- Job: ties the end of a long sheet cover to the plate that closes it, so the sheet can't flap or be pushed in.
- Used in four places on a machine, 1,200 a year in all. The same piece should suit every place.
- End plate: 8 or 10 thick aluminium, with two M4 threads 24 apart, 13 behind the sheet's inner face.
- Sheet: 1.5 thick, with one screw hole whose centre is 6 from the end plate. In two places the sheet is flat. In the other two it is curved, with the hollow side inward at radius 186.5.
- Load: a person leaning on the cover, about 200 N inward.
- Indoors, under the covers.

One piece has to meet both a flat sheet and a hollow one. Its outer face is therefore crowned to a radius of 150, tighter than the sheet's 186.5, so in both cases it touches in the middle, right under the screw.

It is cut from 12 thick 6061 plate, which puts the cover's M4 thread at mid-thickness, 6 from the end plate. That thread is 10 deep. The two clear holes for the end plate's screws lie 12 to either side of it, so the drillings don't meet.

The block is 36 long and 22 deep. A push on the cover goes through it into two M4 screws, 100 N each, which their clamping friction holds easily.

The outline with its crown is laser-cut, the holes are drilled and tapped in a jig, and the edges are tumbled.

The model, in CadQuery:

```python
"""Cover block. Ties a long cover to the plate at its end; its crowned face fits the bulge as well as a flat sheet."""

import math
import cadquery as cq

COVER_BLOCK_T = 12
COVER_BLOCK_D = 22
COVER_BLOCK_L = 36
COVER_BLOCK_SCREW = 12
PITCH = {4: 0.7}
CLEARANCE = {4: 4.5}


def cos(degrees):
    return math.cos(math.radians(degrees))


def tapped(origin, thread, depth):
    """A tapped hole with its pilot, drilled along -x from the origin."""
    pitch = PITCH[thread]
    start = cq.Workplane("YZ", origin=origin).workplane(offset=0.5)
    thread_hole = start.circle(thread / 2).extrude(-(depth + 0.5))
    pilot = start.circle((thread - pitch) / 2).extrude(-(depth + 3 * pitch + 0.5))
    return thread_hole.union(pilot)


CROWN_R, CROWN_ANGLE = 150, 5

# The crown is an arc tangent to the two slanted sides, which would meet at the apex
apex = CROWN_R / cos(CROWN_ANGLE) - CROWN_R
slope = math.atan2(apex + 1, COVER_BLOCK_L / 2)
crown_x = apex - CROWN_R * math.tan(slope) * math.sin(slope)
crown_y = CROWN_R * math.sin(slope)
crown_top = apex + CROWN_R - CROWN_R / math.cos(slope)

support = (
    cq.Workplane("XY")
    .moveTo(-COVER_BLOCK_D, -COVER_BLOCK_L / 2)
    .lineTo(-1, -COVER_BLOCK_L / 2)
    .lineTo(crown_x, -crown_y)
    .threePointArc((crown_top, 0), (crown_x, crown_y))
    .lineTo(-1, COVER_BLOCK_L / 2)
    .lineTo(-COVER_BLOCK_D, COVER_BLOCK_L / 2)
    .close()
    .extrude(COVER_BLOCK_T)
)

# Front corners, then back corners
support = support.edges("|Z").filter(lambda e: abs(e.Center().x + 1) < 0.01).fillet(2)
support = support.edges("|Z and <X").fillet(3)

support = (
    support.faces(">Z")
    .workplane(origin=(-COVER_BLOCK_D / 2 - 2, 0, COVER_BLOCK_T))
    .pushPoints([(0, -COVER_BLOCK_SCREW), (0, COVER_BLOCK_SCREW)])
    .hole(CLEARANCE[4])
)
support = support.cut(tapped((0, 0, COVER_BLOCK_T / 2), 4, 10))

result = support
```
